Rinse water from up to three baths, 6 L/min in all, falls into a flat-floored stainless basin and must leave by gravity. Design the well that collects it below the floor and passes it to the drain pipe.

The datum is the floor's upper face, on the axis of the well. The floor is 1.5 mm sheet with a 36.1 mm hole. The drain pipe is 20 mm outside with a 17 mm bore. It leaves horizontally towards the back, with its axis 14 mm below the datum, level with the machine's outlet. The machine's bottom plate is 39 mm below the datum.

Nothing may stand above the floor, since that would hold water back. Both joints must be permanently tight, because electrics share the space underneath. The only load is the water and a light tug from the hose on the pipe.

The well meets water, ethanol and some xylene at 15 to 40 °C. We make 300 machines a year with one well each.

A pipe of this size cannot leave sideways through a flat floor, so a small cup below it gives the water room to turn. The cup is stainless 316, which can be welded to basin and pipe and withstands the solvents. It is turned from 36 mm bright bar, whose outside already fits the floor's hole.

The rim finishes flush with the floor. A 30 mm bore leaves a 3 mm wall, enough metal to weld thin sheet and pipe to.

The side hole is 20.1 mm, drilled in a jig through one wall only, 14 mm below the rim. The top of the pipe's bore is then 5.5 mm below the floor, so the floor can drain. Between the floor sheet and the hole 2.4 mm of wall remains, which keeps the two welds apart.

The cup is 25 mm deep inside, 1 mm deeper than the hole's lowest point. With a 3 mm bottom it is 28 mm high and stays 11 mm above the bottom plate.

The model, in CadQuery:

```python
"""Sump."""

import cadquery as cq

FLOOR = 54
DRAIN_Z = 40
SPIGOT_D = 20
SUMP_D = 36
SUMP_BORE = 30
SUMP_H = 28
SUMP_DEEP = 25

sump = (
    cq.Workplane("XY")
    .circle(SUMP_D / 2)
    .extrude(-SUMP_H)
    .faces("<Z")
    .chamfer(1)
    .faces(">Z")
    .workplane()
    .hole(SUMP_BORE, SUMP_DEEP)
)

port = (
    cq.Workplane("YZ", origin=(-SUMP_D / 2, 0, DRAIN_Z - FLOOR))
    .circle((SPIGOT_D + 0.1) / 2)
    .extrude(12)
)

result = sump.cut(port)
```
